- This part carries a drone's whole camera gimbal and hangs from sixteen rubber balls under a fixed deck 15 mm above.
- Positions are x, y in mm from the pan axis.
- Balls at (±34, ±72), (±57, ±72), (±80, ±72) and (±80, ±38). Each has a 12 mm neck that grips a 2 mm panel.
- Pan motor housing: 56 mm pilot, with a 78 mm flange that rests on top. Four M3 screws on a 70 mm circle, at 0°, 90°, 180° and 270°.
- A stop pillar hangs from an M3 screw at (0, 56).
- Four M3 button screws in the deck above, at (±30, ±30), must be reached and taken out from below.
- Two wire-rope tethers, 1.2 mm thick, loop through at (62, 52) and (52, 52), and at (−62, −52) and (−52, −52).
- Load: 2.9 kg at up to 2 g.
- Quantity: 10 a year.

All the interfaces lie in one plane, so a flat plate does the job: 2 mm 6061-T6, cut by laser, tumbled so that no edge cuts the rubber, and anodised. The load is 2.9 x 2 x 9.81 = 57 N, under 4 N a ball.

The outline is 186 x 170 mm with 10 mm corners, which leaves 7 mm of metal outside the outermost ball holes. The centre hole is 56.2 mm and locates the housing's pilot.

Holes of 6.5 mm at (±30, ±30) pass both the driver and the 5.7 mm screw heads. Their inner edges are 39.2 mm from the axis, so they just miss the motor flange at 39 mm. The gimbal can therefore come off with its motor in place.

Two windows of 38 x 52 mm, one on each side of the motor, lie between the balls at y = ±38 and save about 10 g each. The tether holes are 3 mm.

The model, in CadQuery:

```python
"""Lower deck."""

import math
import cadquery as cq

PLATE = 2
M3_FREE = 3.4
POST_XY = 30
DECK, DECK_R = (186, 170), 10
DECK_DAMPER = dict(neck=12)
YELLOW_DAMPERS, BLUE_DAMPERS = ((80, 72), (57, 72)), ((34, 72), (80, 38))
DRIVER_HOLE = 6.5
TETHER_AT = ((62, 52), (52, 52))
TETHER_HOLE = 3
DRIVE_PILOT = 56
DRIVE_PCD = 70
PAN_STOP = 56


def polar(r, angle):
    return r * math.cos(math.radians(angle)), r * math.sin(math.radians(angle))


def ring_of(diameter, count, start=0):
    return [polar(diameter / 2, start + 360 * k / count) for k in range(count)]


def corners(x, y=None):
    return [(x, y or x), (-x, y or x), (-x, -(y or x)), (x, -(y or x))]


def dampers(seats):
    return [place for seat in seats for place in corners(*seat)]


TETHER_HOLES = [(s * x, s * y) for s in (1, -1) for x, y in TETHER_AT]

windows = (
    cq.Workplane("XY")
    .pushPoints([(67, 0), (-67, 0)])
    .rect(38, 52)
    .extrude(PLATE)
    .edges("|Z")
    .fillet(8)
)

deck = (
    cq.Workplane("XY")
    .rect(*DECK)
    .extrude(PLATE)
    .edges("|Z")
    .fillet(DECK_R)
    .cut(windows)
    .faces(">Z")
    .workplane(origin=(0, 0, 0))
    .pushPoints(dampers(YELLOW_DAMPERS + BLUE_DAMPERS))
    .hole(DECK_DAMPER["neck"])
    .pushPoints(TETHER_HOLES)
    .hole(TETHER_HOLE)
    .pushPoints([(0, 0)])
    .hole(DRIVE_PILOT + 0.2)
    .pushPoints(ring_of(DRIVE_PCD, 4) + [(0, PAN_STOP)])
    .hole(M3_FREE)
    .pushPoints(corners(POST_XY))  # the whole gimbal comes off by the four post screws above these
    .hole(DRIVER_HOLE)
)

result = deck
```
